In the voice coil that lifts a wafer stage's head, two coils of 230 turns each, wound in opposite directions from one 0.6 mm wire, need a former. It is glued into a steel can of 51 mm bore, between end rings 47.2 mm apart, and the leads leave through an 8 mm hole in the can's side at mid height. Inside it moves a magnet with two steel poles, 36 mm across and 6.5 mm thick, centred 12.25 mm above and below mid height; they travel 5 mm either way, must never touch, and each must stay opposite its own coil. The current changes continually, up to 1 A, which makes about 4 W of heat, and the yearly need is 150.

A metal former would be a shorted turn round the magnet and would oppose every change of current. PEEK insulates, stands the heat and is stiff enough for thin walls.

Two slots, each 21 mm high, lie either side of a 2 mm web. They reach from 1 to 22 mm off mid height, while the poles sweep 4 to 20.5 mm, so each pole stays opposite its coil. The slots are 4.9 mm deep: 65 mm² of copper in 104 mm² fills 0.63 of each.

The 38 mm bore leaves 1 mm round the poles, and the wall under the wire is 1.5 mm. So thin a wall would give under the tool, so the slots are turned while the bar is still solid, and it is bored afterwards.

The outside is 0.12 mm under the can's bore, for glue. A milled notch in the web lets the wire cross from coil to coil and the leads out.

CAD program (FreeCAD, mm):

```python
"""Bobbin. The wire crosses the web, and the leads leave, through the notch.
Heights count from the lower end ring; mid height is CAN_H / 2."""

import FreeCAD as App
import Part
from FreeCAD import Vector

GLUE_PLAY = 0.06
CABLE_HOLE = 8
LIFT = 5  # each way
POLE_T = 6.5
LIFT_MAGNET_H = 18
MOVER_H = 2 * POLE_T + LIFT_MAGNET_H
BUFFER_T = 5
CAP_Z = MOVER_H + 2 * (LIFT + BUFFER_T)
RING_T = 1.9
CAN_D, CAN_BORE, CAN_H = 63, 51, CAP_Z - 2 * RING_T
BOBBIN_BORE = 38
LIFT_COIL_BORE = 41
LIFT_COIL_H = 21
BOBBIN_WEB = 2
LIFT_COIL_Z = [CAN_H / 2 - BOBBIN_WEB / 2 - LIFT_COIL_H, CAN_H / 2 + BOBBIN_WEB / 2]
NOTCH_DEPTH = (CAN_D - LIFT_COIL_BORE) / 2 - 0.3
CAN_PORT = Vector(CAN_D / 2, 0, CAN_H / 2)


def disc(d, z0, z1):
    return Part.makeCylinder(d / 2, z1 - z0, Vector(0, 0, z0))


p = disc(CAN_BORE - 2 * GLUE_PLAY, 0, CAN_H - 0.1)
for z in LIFT_COIL_Z:
    coil = disc(CAN_BORE, z, z + LIFT_COIL_H).cut(disc(LIFT_COIL_BORE, z, z + LIFT_COIL_H))
    p = p.cut(coil)
p = p.cut(disc(BOBBIN_BORE, 0, CAN_H))
p = p.cut(Part.makeCylinder(CABLE_HOLE / 2, NOTCH_DEPTH, CAN_PORT, Vector(-1, 0, 0)))

result = p
Part.show(result)
```
